- Sits between a rubber ring and the glass barrel of a laboratory tap. It turns with the tap's key, so that turning the key does not unwind the nut outside it.
- Datum: the barrel's end face, on the key's axis; z runs outward.
- Barrel face at 0: a flat ring, 12.3 mm inside and 16.4 mm outside. The washer slides on it.
- Key's tail: 10.0 mm round with two flats 8.0 mm apart, passing right through. Free play in turning: 5° or less.
- O-ring: 10 mm bore, 2.5 mm cord, pressing on the outer face with 15 N.
- Room: 19 mm across, 2 mm thick.
- Stays dry in use; washed in detergent and sterilised at 121 °C.
- Taken off at every cleaning.
- 5,000 a year.

A part that slides on glass and goes through a 121 °C steriliser can be plain polypropylene, injection moulded.

The hole copies the tail with a little play: 10.5 mm round, cut by flats 8.1 mm apart. On 8.0 mm flats that lets the washer turn 1.9° in all, well inside the limit.

It is 16.5 mm across, enough to cover the barrel's end face. The O-ring presses on a circle of 12.5 mm, and the barrel's face begins at 12.3 mm, so the load passes almost straight through. The washer hardly bends, and an even 1.5 mm is enough.

Both rims are rounded by 0.5 mm. That makes the two faces alike, so it can go back either way up after cleaning.

The model, in build123d:

```python
"""Washer."""

from build123d import *

THREAD_D = 10
FLAT, FLAT_PLAY, WASHER_PLAY = 4, 0.05, 0.25  # two ground flats on the tail turn the washer within 2 degrees
WASHER_D, WASHER_T, WASHER_EDGE = 16.5, 1.5, 0.5


def turned(profile):
    """The solid between a profile and the Z axis."""
    ends = [(0, row[1]) for row in (profile[-1], profile[0]) if row[0]]
    with BuildPart() as solid:
        with BuildSketch(Plane.XZ) as section:
            Polygon(*[row[:2] for row in profile + ends], align=None)
            for r, z, radius in (row for row in profile if len(row) == 3):
                fillet(section.vertices().sort_by_distance((r, z, 0))[0], radius)
        revolve(axis=Axis.Z)
    return solid.part


with BuildPart() as washer:
    add(turned([(WASHER_D / 2, z, WASHER_EDGE) for z in (0, WASHER_T)]))
    with BuildSketch():
        Circle(THREAD_D / 2 + WASHER_PLAY)
        Rectangle(WASHER_D, 2 * (FLAT + FLAT_PLAY), mode=Mode.INTERSECT)
    extrude(amount=WASHER_T, mode=Mode.SUBTRACT)

result = washer.part
```
